Seven ball magnets in each toy robot lie in round plastic tubes, and each tube needs a closure. It is the second barrier, behind the block's outer weld, that keeps a child from a loose magnet.

Datum is the tube's mouth. The tube is 6.8 mm inside and 8.8 mm outside there, and its bore narrows by 1 degree a side going in. The closed end is 8.5 mm down. The ball is 6 mm across and must keep 7.5 mm of length, so that it can roll over even when another magnet draws it against your part. Past the mouth you have 3 mm.

The tubes are ABS. The closure is permanent and must survive drops from 0.85 m with the ball knocking on it. At 100,000 robots a year we need 700,000.

One stepped plug serves all seven tubes. It is moulded in ABS, like the tubes, so that the two weld together by ultrasound.

The plug is 1 mm long, which leaves exactly 7.5 mm for the ball. It is 6.56 mm across, with 0.12 mm of play a side and a 0.3 mm chamfer to find the bore. The plug centres the cap while it is welded.

The flange is 1 mm thick and 8.8 mm across, flush with the tube and well inside the 3 mm allowed. Under it a ring bead, 0.5 mm wide and 0.25 mm high, runs along the middle of the tube's 1 mm wall. It melts flat and closes the chamber all round.

The model, in CadQuery:

```python
"""Chamber cap. A stepped plug: the second barrier round a magnet. Its bead bears at z = 0, the plug points up."""

import math
import cadquery as cq

RIB = 1.0
DRAFT = 1  # degrees
PLAY = 0.12  # a side, between the plug and the tube's mouth
BEAD_W, BEAD_TIP, BEAD_H = 0.5, 0.1, 0.25  # energy director: welding melts it flat, and the seam closes by its height
LEAD_IN = 0.3
BALL_D = 6  # loose: it rolls over to suit its neighbour, even while another ball in its block draws it against the cap
CHAMBER_D = BALL_D + 0.5
CHAMBER_H = BALL_D + 1.5
CAP_T, PLUG_H = 1.0, 1.0
CASING_TAPER = 2 * (CHAMBER_H + PLUG_H) * math.tan(math.radians(DRAFT))
MOUTH_D = CHAMBER_D + CASING_TAPER
CASING_D = MOUTH_D + 2 * RIB


def ring_bead(radius, z):
    """An energy director that stands on a round seam."""
    return (
        cq.Workplane("XZ", origin=(radius, 0, z))
        .polyline([(-BEAD_W / 2, 0), (BEAD_W / 2, 0), (BEAD_TIP / 2, BEAD_H), (-BEAD_TIP / 2, BEAD_H)])
        .close()
        .revolve(360, (-radius, 0), (-radius, 1))
    )


cap = (
    cq.Workplane("XY", origin=(0, 0, -BEAD_H - CAP_T))
    .circle(CASING_D / 2)
    .extrude(CAP_T)
    .faces(">Z")
    .workplane()
    .circle(MOUTH_D / 2 - PLAY)
    .extrude(PLUG_H)
    .faces(">Z")
    .edges()
    .chamfer(LEAD_IN)
    .union(ring_bead((MOUTH_D + CASING_D) / 4, -BEAD_H))
)

result = cap
```
